Each of a small walking robot's six legs ends in a foot that must grip hard floors and carpet and be replaceable by hand when worn. The leg's tip is a round shoulder 15 mm across. From it stands a pin 11 mm in diameter and 7 mm long, with a barb 12 mm across that starts 4 mm from the shoulder. The barb tapers down to the pin over the next 0.7 mm, and the pin's end is rounded to a 1.5 mm radius. While walking, the pin leans 15 to 30 degrees from plumb, and the foot carries about 18 N, or 75 N in a stumble. 30 feet are used a year.

Grip and a snap fit both call for rubber, here natural rubber of 60 Shore A. It's compression-moulded in a simple split mould, with a barbed pin forming the socket, and the finished foot is stripped off that pin just as it later comes off the leg.

The leg always leans, so a flat sole would stand on its rim. I round the rim instead: the foot ends in a bead 21 mm across and 6 mm high, and the leg rolls over its 3 mm radius as it swings through the step.

The foot is 12 mm high, which leaves 5 mm of rubber under the pin's end. In a stumble 75 N on the 15 mm shoulder and pin averages 0.4 MPa. The rim carries more, since the leaning foot stands on it: with a modulus of about 3.6 MPa it flattens to a patch some 9 mm across, at about 1.1 MPa, which rubber still bears.

A second bead at the top, 5 mm high, stiffens the mouth of the socket and surrounds the barb. Between the beads the waist is 17 mm across, which leaves 3 mm of wall round the pin.

The model, in build123d:

```python
"""Foot, drawn sole up: z = 0 is the face that meets the leg's shoulder."""

from build123d import *

SPIGOT_D = 11
SPIGOT_L = 7
BARB_D, BARB_AT, BARB_L = 12, 4, 0.7  # the foot snaps over the barb
FOOT_D, FOOT_H, FOOT_WAIST, TOP_BEAD, SOLE_BEAD = 21, 12, 17, 2.5, 3
UP = (Align.CENTER, Align.CENTER, Align.MIN)


def spigot():
    """The shin's tip, and the foot's socket."""
    with BuildPart() as tip:
        Cylinder(SPIGOT_D / 2, SPIGOT_L, align=UP)
        fillet(tip.faces().sort_by(Axis.Z)[-1].edges(), 1.5)
        with Locations((0, 0, BARB_AT)):
            Cone(BARB_D / 2, SPIGOT_D / 2, BARB_L, align=UP)
    return tip.part


r = FOOT_D / 2
with BuildPart() as foot:
    with BuildSketch(Plane.XZ) as section:
        with Locations((0, TOP_BEAD)):
            SlotOverall(FOOT_D, 2 * TOP_BEAD)
        with Locations((0, FOOT_H - SOLE_BEAD)):
            SlotOverall(FOOT_D, 2 * SOLE_BEAD)
        with Locations((0, TOP_BEAD)):
            Rectangle(FOOT_WAIST, FOOT_H - TOP_BEAD - SOLE_BEAD, align=(Align.CENTER, Align.MIN))
        fillet([v for v in section.vertices() if abs(abs(v.X) - FOOT_WAIST / 2) < 0.01], 0.8)
        Rectangle(r + 1, FOOT_H, align=(Align.MIN, Align.MIN), mode=Mode.INTERSECT)
    revolve(axis=Axis.Z)
    add(spigot(), mode=Mode.SUBTRACT)

result = foot.part
```
